The lower face of a robot's wrist, 134 mm across with four lugs of 7.5 mm radius, needs a closure that holds the output bearing and a 70 × 85 × 6 mm lip seal against welding dust, 450 a year. The bearing sits in a 116 mm bore with its outer ring 4 mm inside that face, and passes on 59 N and 6 N m from the tool; four M4 threads lie on a 136 mm circle, 45° off the axes. A 70 mm shaft comes through the middle, with a 105 mm shoulder that stands 2.5 mm out from the bearing, and ends 8 mm outside the face, where an 82 mm tool turns; a 3 mm gauge blade must find a slot at 90°, outside the seal, to set the zero.

The load is small: 6 N m across a 136 mm screw circle is some 45 N a side. The part is flat, so 6061 plate, milled from both sides, will do.

- A spigot 4.2 mm high reaches the bearing ring 0.2 mm before the cap meets the wrist, so the four screws clamp the ring. The cap is bedded in liquid gasket, which fills that gap against dust.
- The plate is 7 mm thick. With the 0.2 mm gap its outer face stays 0.8 mm behind the turning tool.
- The seal is pressed in from the inside against a 1 mm lip, whose 74 mm opening leaves 2 mm round the shaft.
- The outline follows the wrist and its lugs, so little stands proud to catch spatter: only the eight 5.5 mm radii beside the lugs, by up to 1.8 mm.
- The gauge slot is 3 mm wide and 2 mm deep. It starts 2.5 mm outside the seal's bore and runs out at the edge.

The model, in FreeCAD:

```python
"""Wrist cap. z = 0 is its inner face, 0.2 mm outside the wrist's face, and +z points into the wrist.
WRIST_LOW and J6_BEARING_AT are heights from the wrist's centre."""

import math
import FreeCAD as App
import Part
from FreeCAD import Vector

SPIGOT_SLIP = 0.08  # off a large pilot, or one in a drilled seat
FLOAT = 0.2  # the gap under a cap that clamps a bearing ring
LEAD_IN = 0.5
ZERO_WIDE, ZERO_DEEP = 3, 4  # of the gauge blade's slot
M4_CLEAR = 4.5  # ISO 273
J6_BEARING = (100, 116, 8)
FLANGE_SEAL = (70, 85, 6)
WRIST_R = 67
WRIST_LOW = -92
LUG_PCD, LUG_R, CAP_THICK = 136, 7.5, 7
J6_BEARING_AT = -88


def polar(r, angle, at=(0, 0)):
    return (at[0] + r * math.cos(math.radians(angle)), at[1] + r * math.sin(math.radians(angle)))


def ring(pcd, count, start=0, at=(0, 0)):
    return [polar(pcd / 2, start + 360 * k / count, at) for k in range(count)]


def tangents(circles):
    """For each circle, the angles at which the outline meets it and leaves it."""
    leave = [math.degrees(math.atan2(b[1] - a[1], b[0] - a[0]) - math.acos((a[2] - b[2]) / math.dist(a[:2], b[:2])))
             for a, b in zip(circles, circles[1:] + circles[:1])]
    return [(a, a + (b - a) % 360 - 360 * (c[2] < 0)) for c, a, b in zip(circles, leave[-1:] + leave, leave)]


def outline(circles, level=0):
    """The wire around circles (x, y, r), joined by tangent lines; it is hollow where r is negative."""
    arcs = [[Vector(*polar(c[2], t, c), level) for t in (a, (a + b) / 2, b)] for c, (a, b) in zip(circles, tangents(circles))]
    edges = []
    for arc, following in zip(arcs, arcs[1:] + arcs[:1]):
        edges.append(Part.Arc(*arc).toShape())
        edges.append(Part.LineSegment(arc[2], following[0]).toShape())
    return Part.Wire(edges)


def recessed(level, floor, d, at=(0, 0)):
    """A round cutter between two heights."""
    return Part.makeCylinder(d / 2, level - floor, Vector(*at, floor))


def bored(level, floor, d):
    """An H7 seat with a lead-in."""
    lead_in = Part.makeCone(d / 2 - LEAD_IN, d / 2 + LEAD_IN, 2 * LEAD_IN, Vector(0, 0, level - 2 * LEAD_IN))
    return [recessed(level, floor, d), lead_in]


def zero_slot(level, angle, inner, outer):
    """A slot at this angle, between two radii, cut upward from level."""
    ends = [(*polar(r, angle), ZERO_WIDE / 2) for r in (inner, outer)]
    return Part.Face(outline(ends, level)).extrude(Vector(0, 0, ZERO_DEEP))


WRIST_CAP_SHAPE = [c for a in range(45, 360, 90) for c in (
    (*polar(WRIST_R + 5.6, a - 10.2), -5.5),
    (*polar(LUG_PCD / 2, a), LUG_R),
    (*polar(WRIST_R + 5.6, a + 10.2), -5.5),
    (0, 0, WRIST_R))]
WRIST_CAP_SPIGOT = (J6_BEARING[1] - SPIGOT_SLIP, J6_BEARING_AT - WRIST_LOW + FLOAT)
WRIST_CAP_CUTS = [
    recessed(WRIST_CAP_SPIGOT[1], 0, J6_BEARING[1] - 5),
    *bored(0, -FLANGE_SEAL[2], FLANGE_SEAL[1]),
    recessed(0.5 - FLANGE_SEAL[2], -CAP_THICK, FLANGE_SEAL[0] + 4),
    *[recessed(0, -CAP_THICK, M4_CLEAR, p) for p in ring(LUG_PCD, 4, 45)],
    # the slot starts 2 mm outside the face, so that only half its depth is cut
    zero_slot(-CAP_THICK - ZERO_DEEP / 2, 90, FLANGE_SEAL[1] / 2 + 4, WRIST_R + 2),
]

cap = Part.Face(outline(WRIST_CAP_SHAPE)).extrude(Vector(0, 0, -CAP_THICK))
cap = cap.fuse(Part.makeCylinder(WRIST_CAP_SPIGOT[0] / 2, WRIST_CAP_SPIGOT[1])).removeSplitter()
for cutter in WRIST_CAP_CUTS:
    cap = cap.cut(cutter)

result = cap.removeSplitter()
Part.show(result)
```
